- Floor plate of a benchtop instrument of up to 35 kg; all units bolt to it.
- Datum: x from the centreline, y back from the cover's front plane, z from the plate's top. Positions are (x, y) in mm.
- Legs, M5: (±188, 9), (±195, 303), (±160, 435).
- Posts, M4: (-185, 30), (-175, 300), (185, 92), (175, 300).
- Optical units, M3 from below: (-47, 12), (-47, 68), (129, 12), (129, 68), (-73, -4), (-73, 28), (155, -4), (155, 28), (±55, 428), (±135, 428).
- Bulkhead, M3 from below: (0, 326), (±150, 326).
- The cover slides on from the front: 432 inside, ending at y 336, with an M4 side screw each side at y 325. Its front slot is 418 wide and 8.5 high, down from z 0.
- Rear housing: 421 inside, back wall at y 465.5, M3 screws through it at x 0 and ±150.
- Fascia: four bosses on its back, at x ±90 and ±103, end at y -22.5, level with the plate.
- Side and rear screws lie at z -4.
- 400 a year.

The plate must stay flat under 35 kg and take screws in its edges. I use 8 mm aluminium 6061-T6, which fits the 8.5 mm slot. With the whole 343 N at mid-span between legs 390 mm apart, stress is about 6.5 MPa and sag 0.3 mm. The plate weighs about 4.5 kg; steel would weigh 13 kg.

It is laser-cut, then drilled and tapped. An M4 thread in the 8 mm edge leaves 2 mm of metal above and below.

The outline follows the casing. The front tongue is 416 mm wide to pass the cover's slot, and ends at y -21, 1.5 mm short of the fascia's bosses. Behind it the plate is 430.8 mm wide, so the cover slides with 0.6 mm a side. Only near the side screws does it widen to 432 mm, so the cover is clamped against solid metal without scraping all the way. The rear part is 418 mm wide and ends at y 465.5, where the rear housing bears on it.

CAD program (OpenSCAD, mm):

```openscad
// Base. Here z 0 is the bench, 35 mm below the plate's top.

$fn = 96;
eps = 0.01;

SIDES = [-1, 1];
CLEAR_3 = 3.4;  // clearance holes
CLEAR_4 = 4.5;
HALF = 217.5;
COVER_DEPTH = 336;
SKIN = 1.5;
INSIDE = HALF - SKIN;
REAR_HALF = 212;
REAR_Y = 467;
BASE_Z = 27;
BASE_TOP = 35;
BASE_FRONT = -21;
FEET = [for (s = SIDES, p = [[188, 9], [195, 303], [160, 435]]) [s * p[0], p[1]]];
EDGE_Z = (BASE_Z + BASE_TOP) / 2;
COVER_SCREW_Y = 325;
TONGUE = 208;
REAR_SCREWS = [-150, 0, 150];
POSTS = [[-185, 30], [-175, 300], [185, 92], [175, 300]];
BULKHEAD_SCREW_Y = 326;
FILTER_R = 16;
BAY_X = [-28, 110];
BAY_Y = -12;
BAY_OPEN = 32;
AXLE_Y = 40;
BAY_FEET = [[19, 24], [19, 80]];
CONDENSER_T = 20;
MONO_X = 95;
MONO_Y = 398;
MONO_H = 60;

BEAM_Y = AXLE_Y - FILTER_R;
CONDENSER_FEET = [for (s = SIDES) [s * 16, CONDENSER_T / 2]];
MONO_FEET = [for (s = SIDES) [s * 40, MONO_H / 2]];

// the two bays open away from each other
BAY_SCREWS = [for (i = [0, 1], f = BAY_FEET)
    [BAY_X[i] + SIDES[i] * f[0], BAY_Y + f[1]]];
CONDENSER_SCREWS = [for (i = [0, 1], f = CONDENSER_FEET)
    [BAY_X[i] + SIDES[i] * (BAY_OPEN + 3 + f[1]), BAY_Y + BEAM_Y + f[0]]];
MONO_SCREWS = [for (s = SIDES, f = MONO_FEET)
    [s * MONO_X + f[0], MONO_Y + f[1]]];
BULKHEAD_SCREWS = [for (x = REAR_SCREWS) [x, BULKHEAD_SCREW_Y]];

// the cover slides clear, and bears only at its screws
free = INSIDE - 0.6;
pad = COVER_SCREW_Y - 12;
half = [
    [TONGUE, BASE_FRONT],
    [TONGUE, 6],
    [free, 6],
    [free, pad - 10],
    [INSIDE, pad],
    [INSIDE, COVER_DEPTH],
    [REAR_HALF - 3, COVER_DEPTH],
    [REAR_HALF - 3, REAR_Y - SKIN]
];

// rounds every corner, outer and inner
module rounded(r) {
    offset(r = -r) offset(delta = r)
        offset(r = r) offset(delta = -r)
            children();
}

// through the plate
module holes(points, d) {
    for (p = points)
        translate([p[0], p[1], BASE_Z - eps])
            cylinder(d = d, h = BASE_TOP - BASE_Z + 2 * eps);
}

module base() {
    difference() {
        translate([0, 0, BASE_Z])
            linear_extrude(BASE_TOP - BASE_Z)
                rounded(2)
                    polygon(concat(half,
                        [for (i = [len(half) - 1 : -1 : 0]) [-half[i][0], half[i][1]]]));

        holes(FEET, 5);
        holes(POSTS, CLEAR_4);
        holes(concat(BAY_SCREWS, CONDENSER_SCREWS, MONO_SCREWS, BULKHEAD_SCREWS), CLEAR_3);

        // cover screws, in from the sides
        for (s = SIDES)
            translate([s * (INSIDE + eps), COVER_SCREW_Y, EDGE_Z])
                rotate([0, -s * 90, 0])
                    cylinder(d = 4, h = 11 + eps);

        // rear screws, in from the back edge
        for (x = REAR_SCREWS)
            translate([x, REAR_Y - SKIN + eps, EDGE_Z])
                rotate([90, 0, 0])
                    cylinder(d = 3, h = 9 + eps);
    }
}

base();
```
